This is the floor of a 3.5 kg mains-powered bench analyser, ten a year, and it carries everything inside. From an origin on the front face, 100 mm left of the right wall (x right, y back), the nylon shell covers x −105 to 100, y 0 to 220, and x −215 to −105, y 103 to 220; its size scatters by 0.35 %, and its M3 inserts are at (94,32), (−99,32), (94,102), (−209,160), (−160,214) and (55,214). M3 screws enter from below for feet at (88,12), (−93,12), (−199,22), (−199,206), (86,206), and from above for a 76 mm wide tray (x −211 to −135, y 4 to 82) at (−173,35), (−173,70) and board pillars at (−90,50), (40,50), (−90,116), (40,116), (−33,105). M3 screws pass up into the supply at (−61,168), (−6,168) and a sintered drip shield at (80,146), (66,206), (−93,133); its 10 mm drainpipe passes at (−93,200). A self-clinching M4 earth stud at (30,205) needs bare metal, and cooling air enters near (−150,165).

The base must hold many screws, conduct to earth and stay light. I laser-cut it from 3 mm 5052 aluminium. Three millimetres give an M3 thread six turns, so feet, tray and pillars screw straight into the plate without nuts. The threads are tapped in a jig.

The outline stays 1 mm inside the shell, and a tongue runs forward under the tray. Only at the tongue's left root, (−214,104), does the plate's corner stand 1.5 mm outside the shell, whose upright edge is rounded to 7 mm there; it touches nothing.

The shell's scatter decides the screw holes. Only (94,32) is round, at 3.2 mm. The other five are slots that point at it, each as long as its distance asks: the farthest insert, 329 mm away, can be off by 329 × 0.0035 = 1.2 mm either way. The shield's screws get 4 mm holes and its pipe an 11 mm hole for the same reason.

Seven slots of 3 × 60 mm let air in. The plate is powder coated, except for the threads and the stud's hole, which are plugged, and a 12 mm spot face, 0.2 mm deep, round the earth stud.

The part in build123d (millimetres):

```python
"""Base."""

import math
from build123d import *

UP = (0, 0, 1)
REAR = (0, 1, 0)
RIGHTWARD = (1, 0, 0)
HIGH = (Align.CENTER, Align.CENTER, Align.MAX)
CUT = Mode.SUBTRACT
CLEAR = {2: 2.2, 2.5: 2.7, 3: 3.2}
PLATE = 3
LEFT, CONSOLE_LEFT, RIGHT = -215, -105, 100
DECK_FRONT = 103
BACK = 220
CORNER = 7
BLEND = 7
BASE_INSET, SCREW_INSET = 1, 6
SCATTER = 0.0035  # print and warmth put the shell off size by this share; its screws get one round hole, and slots that point at it
BASE_SCREWS = [(RIGHT - SCREW_INSET, 32), (CONSOLE_LEFT + SCREW_INSET, 32), (RIGHT - SCREW_INSET, 102), (LEFT + SCREW_INSET, 160), (-160, BACK - SCREW_INSET),
    (55, BACK - SCREW_INSET)]
FEET = [(88, 12), (-93, 12), (-199, 22), (-199, 206), (86, 206)]
VENT_PITCH = 10
INTAKE_AT, INTAKE_SLOT, INTAKE_COUNT = (-150, 165), (3, 60), 7  # base
BASE_STUD = (30, 205)
STUD_D = 4
EARTH_PAD = (12, 0.2)  # spot face round the earth stud, kept bare of the coat
SHIELD_LEGS = [(80, 146), (66, 206), (-93, 133)]
LEG_HOLE = 4
DOWNPIPE_AT = (-93, 200)
DOWNPIPE_HOLE = 11
MAIN_AT = (-25, 83)
MAIN_HOLES = [(u, v) for u in (-65, 65) for v in (-33, 33)] + [(-8, 22)]
SUPPLY_AT = (-35, 168)
SUPPLY_HOLES = [(-26, 0), (29, 0)]
WASTE_AT = (-173, 50)
WASTE_W = 56
TRAY_LIP = 4
TRAY_SCREWS = [(-173, 35), (-173, 70)]
TRAY_X, TRAY_Y = (-211, -135), (4, WASTE_AT[1] + WASTE_W / 2 + TRAY_LIP)  # the tray's edges; the tongue ends flush with its front


def facing(x, y, z, way=UP):
    """A place whose z axis points along way."""
    return Location(Plane((x, y, z), RIGHTWARD if way[0] == 0 else REAR, way))


def spots(points, z, way=UP, about=(0, 0)):
    return [facing(about[0] + x, about[1] + y, z, way) for x, y in points]


def shifted(points, about):
    return [(about[0] + x, about[1] + y) for x, y in points]


def drill(d, depth, places):
    with Locations(*places):
        Cylinder(d / 2, depth, align=HIGH, mode=CUT)


def corners(sketch, *points):
    return [v for v in sketch.vertices() if any(math.dist((v.X, v.Y), p) < 0.01 for p in points)]


def slot_lines(screws):
    """For all screws but the first: the middle of its slot, and the way from there to one end."""
    return [(Vector(at), (Vector(at) - Vector(screws[0])) * SCATTER) for at in screws[1:]]


def screw_slots(screws, width):
    with BuildSketch(Plane.XY.offset(PLATE)) as slots:
        for at, half in slot_lines(screws):
            with Locations(at):
                SlotCenterToCenter(2 * half.length, width, rotation=math.degrees(math.atan2(half.Y, half.X)))
    return slots.sketch


BASE_TAPS = FEET + TRAY_SCREWS + shifted(MAIN_HOLES, MAIN_AT)


def base_outline():
    """The base plate with its tongue under the tray, and the air intake."""
    left, right, back, front = LEFT + BASE_INSET, RIGHT - BASE_INSET, BACK - BASE_INSET, DECK_FRONT + BASE_INSET
    with BuildSketch() as outline:
        Polygon((right, BASE_INSET), (right, back), (left, back), (left, front), (TRAY_X[0], front - 10), (TRAY_X[0], TRAY_Y[0]), (TRAY_X[1], TRAY_Y[0]),
                (TRAY_X[1], front), (CONSOLE_LEFT + BASE_INSET, front), (CONSOLE_LEFT + BASE_INSET, BASE_INSET), align=None)
        fillet(corners(outline, (TRAY_X[0], TRAY_Y[0]), (TRAY_X[1], front)), 2)
        fillet(corners(outline, (CONSOLE_LEFT + BASE_INSET, front)), BLEND + BASE_INSET)
        fillet(corners(outline, (right, BASE_INSET), (right, back), (left, back), (TRAY_X[1], TRAY_Y[0]), (CONSOLE_LEFT + BASE_INSET, BASE_INSET)),
            CORNER - BASE_INSET)
        with Locations(INTAKE_AT):
            with GridLocations(VENT_PITCH, 0, INTAKE_COUNT, 1):
                SlotOverall(INTAKE_SLOT[1], INTAKE_SLOT[0], rotation=90, mode=CUT)
    return outline.sketch


with BuildPart() as base:
    extrude(base_outline(), amount=PLATE)
    drill(3, PLATE, spots(BASE_TAPS, PLATE))
    drill(CLEAR[3], PLATE, spots(SUPPLY_HOLES, PLATE, about=SUPPLY_AT))
    drill(LEG_HOLE, PLATE, spots(SHIELD_LEGS, PLATE))
    drill(DOWNPIPE_HOLE, PLATE, spots([DOWNPIPE_AT], PLATE))
    drill(STUD_D, PLATE, spots([BASE_STUD], PLATE))
    drill(*EARTH_PAD, spots([BASE_STUD], PLATE))
    drill(CLEAR[3], PLATE, spots(BASE_SCREWS[:1], PLATE))
    extrude(screw_slots(BASE_SCREWS, CLEAR[3] + 0.2), amount=-PLATE, mode=CUT)

result = base.part
```
